A removable cover lies over an opening in a machine's side wall. Someone could push it sideways or up while it is latched, and so upset its safety switch. Two small stops on the cover's back, one in each upper corner of the opening, must prevent that.

The wall is 2 mm thick. The opening's corners have a 4 mm radius, and the cover laps its edges by 15 mm. The cover hangs on a 45-degree hook below: to come off, it moves up exactly as far as it moves out. It must still lift off freely. It may shift 2 mm to either side and 4 mm upward at most.

A person may lean on the cover with 300 N. Each machine has two covers, so we need 200 stops a year.

The way the cover lifts off settles the thickness and the play together. The stop has to reach through the whole 2 mm wall, so it is cut from 3 mm S235. To leave the opening it must move out 3 mm, and on a 45-degree path it rises 3 mm meanwhile. With 3.5 mm of room above, it comes free just before it would touch. Sideways the path needs nothing, so 2 mm is enough there.

The shape is a plain 30 mm square with 4 mm corners, like the opening's own. It is the same from every side, so it fits left and right corners alike and can't be welded on wrongly.

Pushed with 300 N, the straight part of its edge bears on 22 × 2 mm of wall at 7 MPa. It is laser-cut, welded to the cover's back in a jig that sets the play, and powder coated with it.

The part in build123d (millimetres):

```python
"""Cover stop. Stands in an upper corner of the wall's opening, so that a latched cover can't be shifted against its switch."""

import math
from build123d import *

def closed(arcs):
    """The face inside a round of corners and arcs, each (start, middle, end), which straight lines link."""
    edges = []
    for (start, middle, end), following in zip(arcs, arcs[1:] + arcs[:1]):
        if (end - start).length > 1e-6:
            edges.append(Edge.make_three_point_arc(start, middle, end))
        if (following[0] - end).length > 1e-6:
            edges.append(Edge.make_line(end, following[0]))
    face = Face(Wire(edges))
    return face if face.normal_at().Z > 0 else -face


def outline(points):
    """The face through corners (u, v), or (u, v, radius) where they are rounded."""
    arcs = []
    for before, here, after in zip([points[-1], *points], points, [*points[1:], points[0]]):
        p, radius = Vector(*here[:2]), here[2] if len(here) > 2 else 0
        a, b = ((Vector(*q[:2]) - p).normalized() for q in (before, after))
        half = math.radians(a.get_angle(b)) / 2
        run, sag = radius / math.tan(half), radius / math.sin(half) - radius
        arcs.append((p + a * run, p + (a + b).normalized() * sag if radius else p, p + b * run))
    return closed(arcs)


def panel(u0, u1, v0, v1, radius=0):
    return outline([(u0, v0, radius), (u1, v0, radius), (u1, v1, radius), (u0, v1, radius)])


def centred(width, height, radius=0):
    return panel(-width / 2, width / 2, -height / 2, height / 2, radius)


SKIN = 3
COVER_STOP = 30

with BuildPart() as part:
    extrude(centred(COVER_STOP, COVER_STOP, 4), SKIN)

result = part.part
```
